On top of a robot arm's round housing, this part holds the rotary nut that lifts a Ø20 shaft. Height zero is the housing's top face, which is open from 9 mm behind the shaft. On Ø86 it has four M4 threads, at 30° and 88° to either side of straight ahead, and two Ø4 dowels, at 60°. The nut's Ø72 flange lies under that face, with six holes for M4 on Ø64. Its bearing ring, Ø56, rises 15 mm, and a turning Ø39 tail rises to 31 mm. A rubber ring, Ø37 with a Ø22 bore, must lie at 34 mm, where a collar on the shaft ends the downward travel. A motor's flat side stands 47 mm behind the shaft and slides up to 3 mm closer during belt setting. The tool pushes up with 150 N; a stalled drive presses the rubber with about 320 N. Quantity: 1,500 yearly.

The nut must run true to the spline below it, so I want its seat, bore and face from one clamping. That makes this a turned part, in 6061-T6, with the holes milled and drilled afterwards.

It is a bell. An 8 mm flange of Ø94 lies on the housing, and a Ø56 H7 bore, 16 mm deep, takes the bearing ring. Above it a Ø41 room clears the turning tail by 1 mm. The outside stays at Ø74 up to 17 mm, which gives the nut's M4 threads 11.5 mm of depth. Tool push presses the nut's flange against the seat, so the nut's screws are spared. The bell's four all stand ahead of the shaft's centre, so the two beside the shaft take the whole 150 N and some 5 N more from tilting, about 78 N each, which is little for an M4.

The roof is 2.5 mm thick under the 1 mm recess for the rubber. At 320 N it bends at roughly 13 MPa; a full-speed strike still has to be tested. One dowel gets a reamed hole, the other a slot. A flat at 38 mm behind the shaft keeps the flange off the motor.

The model, in build123d:

```python
"""Screw nut plate."""

import math
from typing import NamedTuple
from build123d import *

UP = (0, 0, 1)
DOWN = (0, 0, -1)
CUT = Mode.SUBTRACT
PITCH = {3: 0.5, 4: 0.7, 5: 0.8, 6: 1, 8: 1.25, 10: 1, 12: 1, 16: 1, 17: 1, 22: 1, 25: 1.5}
CLEAR = {3: 3.4, 4: 4.5, 5: 5.5, 6: 6.6, 8: 9}
FIT = 0.02
LEAD_IN = 0.5


class Holes(NamedTuple):
    """Like holes: their mouths, the way in, and whether they are drilled, reamed or tapped."""

    at: list
    way: tuple
    d: float
    depth: float
    kind: str = "drill"
    through: bool = True

    @property
    def drill(self):
        return {"tap": self.d - PITCH.get(self.d, 0), "ream": round(self.d - 0.2, 1)}.get(self.kind, self.d)

    @property
    def drilled(self):
        return self.depth + {"tap": 3 * PITCH.get(self.d, 0), "ream": 1}.get(self.kind, 0)


class Nut(NamedTuple):
    """A rotary nut and its pulley. Heights count from the flange's seat toward the pulley."""

    face: float
    tail: float
    tail_d: float
    circle: float
    teeth: int
    skirt: float
    recess: float


def ring(d, count, z, start=0, x=0):
    return [(x + d / 2 * math.cos(a), d / 2 * math.sin(a), z) for a in (math.radians(start + k * 360 / count) for k in range(count))]


def both(points, z):
    return [(x, side * y, z) for x, y in points for side in (1, -1)]


def polar(r, degrees, x=0):
    return (x + r * math.cos(math.radians(degrees)), r * math.sin(math.radians(degrees)))


def lean(height, degrees):
    return height * math.tan(math.radians(degrees))


OUTER_L = 175
STROKE = 200
OVERRUN = 3  # free travel from each end of the stroke to its buffer; the pieces that set it scatter by 1 at most
SHAFT_Z = 150
SHAFT_TOP = 548
TOOL_L = 25
NUT_D = 56
NUT_CIRCLE = 64
SCREW = Nut(17, -31, 39, 31, 56, 4, 41)
HOUSING_TOP = 294
COLLAR_D = 37
COLLAR_T = 11
COLLAR_AT = (SHAFT_TOP - COLLAR_T, SHAFT_Z + TOOL_L)  # each is screwed on an M17 x 1 thread against the shaft's shoulder, and then clamped
BUFFER_BORE = 22
DROP_BUFFER_D = COLLAR_D
DROP_BUFFER_T = 6
DROP_BUFFER_Z = COLLAR_AT[0] - STROKE - OVERRUN - DROP_BUFFER_T
NUT_PLATE_CIRCLE = 86
HOUSING_TAPS = Holes(both([polar(NUT_PLATE_CIRCLE / 2, a, OUTER_L) for a in (30, 88)], HOUSING_TOP), DOWN, 4, 10, "tap", False)
HOUSING_DOWELS = Holes(both([polar(NUT_PLATE_CIRCLE / 2, 60, OUTER_L)], HOUSING_TOP), DOWN, 4 - FIT, 7, "ream", False)  # reamed under size for the press fit
NUT_PLATE_D, NUT_PLATE_T, NUT_PLATE_H, NUT_PLATE_FLAT, NUT_PLATE_SLOT, RING_SEAT_H = 94, 8, 35, -38, 1, 16
BELL_ROOF, BELL_SEAT = 0.5 - SCREW.tail, DROP_BUFFER_Z - HOUSING_TOP
BELL_OUTSIDE = [(22, NUT_PLATE_H), (24, 33), (37, 17), (37, NUT_PLATE_T), (NUT_PLATE_D / 2, NUT_PLATE_T)]
BELL_INSIDE = [(SCREW.tail_d / 2 + 1, RING_SEAT_H), (SCREW.tail_d / 2 + 1, BELL_ROOF), (BUFFER_BORE / 2, BELL_ROOF)]
BELL_RECESS = [(DROP_BUFFER_D / 2 + 0.2, NUT_PLATE_H), (DROP_BUFFER_D / 2 + 0.2, BELL_SEAT), (BUFFER_BORE / 2, BELL_SEAT)]
NUT_PLATE_HOLES = Holes([(x - OUTER_L, y, 0) for x, y, _ in HOUSING_TAPS.at], UP, CLEAR[4], NUT_PLATE_T)
NUT_PLATE_PINS = [(x - OUTER_L, y, 0) for x, y, _ in HOUSING_DOWELS.at]
NUT_PLATE_DOWEL = Holes(NUT_PLATE_PINS[:1], UP, 4, NUT_PLATE_T, "ream")
SCREW_NUT_TAPS = Holes(ring(NUT_CIRCLE, 6, 0, 30), UP, 4, 11.5, "tap", False)


def block(x0, x1, y0, y1, z0, z1, mode=Mode.ADD):
    with Locations(((x0 + x1) / 2, (y0 + y1) / 2, (z0 + z1) / 2)):
        Box(abs(x1 - x0), abs(y1 - y0), abs(z1 - z0), mode=mode)


def outline(points, plane=Plane.XZ):
    with BuildSketch(plane) as sketch:
        Polygon(*points, align=None)
    return sketch.sketch


def spin(profile, at=(0, 0), mode=Mode.ADD):
    """Revolves (radius, height) points about an upright axis."""
    revolve(outline(profile, Plane.XZ.shift_origin((at[0], 0, 0)).offset(-at[1])), Axis((at[0], at[1], 0), UP), mode=mode)


def drill(*patterns):
    """Cuts holes. A blind one ends in the drill's point."""
    for holes in patterns:
        r, core = holes.d / 2, holes.drill / 2
        end = [(core, holes.depth), (core, holes.drilled), (0, holes.drilled + lean(core, 31))] if core < r else [(0, holes.depth + lean(r, 31))]
        with BuildPart(mode=Mode.PRIVATE) as tool:
            spin([(0, 0), (r, 0), (r, holes.depth), *([(0, holes.depth)] if holes.through else end)])
        with Locations(*[Plane(p, z_dir=holes.way).location for p in holes.at]):
            add(tool.part, mode=CUT)


def bore(d, mouth, floor, at=(0, 0)):
    """A fitted bore with its lead-in."""
    way = math.copysign(LEAD_IN, floor - mouth)
    spin([(0, mouth), (d / 2 + LEAD_IN, mouth), (d / 2, mouth + way), (d / 2, floor), (0, floor)], at, CUT)


with BuildPart() as part:
    spin([(NUT_PLATE_D / 2, 0), (BELL_INSIDE[0][0], 0), *BELL_INSIDE, *BELL_RECESS[::-1], *BELL_OUTSIDE])
    block(-NUT_PLATE_D, NUT_PLATE_FLAT, -NUT_PLATE_D, NUT_PLATE_D, 0, NUT_PLATE_T, CUT)
    bore(NUT_D, 0, RING_SEAT_H)
    with BuildSketch():
        with Locations(NUT_PLATE_PINS[1]):
            SlotCenterToCenter(NUT_PLATE_SLOT, NUT_PLATE_DOWEL.d, rotation=90)
    extrude(amount=NUT_PLATE_T, mode=CUT)
    drill(NUT_PLATE_DOWEL, NUT_PLATE_HOLES, SCREW_NUT_TAPS)

result = part.part
```
